Two cheeks of the crusher's frame stand 286 mm apart on a shelf. A wall closes the frame between them on each side and helps to hold the frame's top down when the cylinders push up.

Datum: shelf's top face, middle of the wall, y across it.
- Above, at z = 435, it meets a cross web and two pin blocks that cover y = 53 to 143 on either side.
- Hoses and the swinging cylinder need the middle 170 mm open from z = 160 up.
- A bolted cover over the sill takes M12 screws at y = ±122, z = 75 and 205.

The wall's share of the pull is about 220 kN, many times a day. Rubble strikes and scours the outside. One hundred and twenty a year are needed.

The opening decides the shape: a low wall with a post at each side, standing straight under the pin blocks so that the pull runs down without a bend. I cut it by laser from 25 mm wear steel, which stands up to the rubble and has strength to spare.

The plate is 286 mm wide and 435 mm high. The opening is 210 mm wide above a 140 mm sill and leaves posts of 38 mm. Each carries 110 kN. At the upper cover screw the M12 thread takes 12 mm out of the post, so the stress is 110 kN ÷ (26 × 25 mm) = 170 MPa. The lower corners of the opening have 60 mm radii, as a sharp corner there would start cracks where post meets sill. The four M12 holes are tapped right through after welding.

The model, in FreeCAD:

```python
"""Side wall, drawn flat: x is the brief's y, y is its z (height over the shelf), and z runs through the plate from the inner face to the outer one."""

from math import cos, radians, sin

import FreeCAD as App
import Part
from FreeCAD import Vector

RING_Z = 1538  # height, in the whole crusher, of the underside of the outer race of the slewing ring on top of the frame
RACE_DROP = 22
PILOT_H = 3
TOP_T = 35
FRAME_TOP = RING_Z - RACE_DROP + PILOT_H
CHEEK_Y = 143
SHELF_Z = 835
SHELF_T = 40
CHEEK_Z = SHELF_Z + SHELF_T
WALL_T, WALL_GAP, WALL_SILL, WALL_R = 25, 210, 140, 60
SIDE_SCREWS = (122, 75, 205)
WEB_H = 174


def polar(radius, angle, centre=(0, 0)):
    return Vector(centre[0] + radius * cos(radians(angle)), centre[1] + radius * sin(radians(angle)), 0)


WEB_Z = FRAME_TOP - TOP_T - WEB_H


def side_wall_outline():
    """Its two posts carry the pin blocks' pull straight down to the shelf."""
    gap, high = WALL_GAP / 2, WEB_Z - CHEEK_Z
    right = (gap - WALL_R, WALL_SILL + WALL_R)
    left = (WALL_R - gap, WALL_SILL + WALL_R)
    posts = Part.makePolygon([
        polar(WALL_R, 180, left),
        Vector(-gap, high, 0),
        Vector(-CHEEK_Y, high, 0),
        Vector(-CHEEK_Y, 0, 0),
        Vector(CHEEK_Y, 0, 0),
        Vector(CHEEK_Y, high, 0),
        Vector(gap, high, 0),
        polar(WALL_R, 0, right),
    ])
    sill = [
        Part.Arc(*[polar(WALL_R, angle, right) for angle in (0, -45, -90)]).toShape(),
        Part.LineSegment(polar(WALL_R, -90, right), polar(WALL_R, -90, left)).toShape(),
        Part.Arc(*[polar(WALL_R, angle, left) for angle in (-90, -135, -180)]).toShape(),
    ]
    return Part.Face(Part.Wire(posts.Edges + sill))


SIDE_SCREW_PLACES = [(way * SIDE_SCREWS[0], z) for way in (1, -1) for z in SIDE_SCREWS[1:]]
# tapped M12 right through, drawn at the thread's major diameter
SIDE_WALL_HOLES = [Part.makeCylinder(12 / 2, WALL_T, Vector(*p, 0)) for p in SIDE_SCREW_PLACES]

wall = side_wall_outline().extrude(Vector(0, 0, WALL_T))
result = wall.cut(SIDE_WALL_HOLES)
Part.show(result)
```
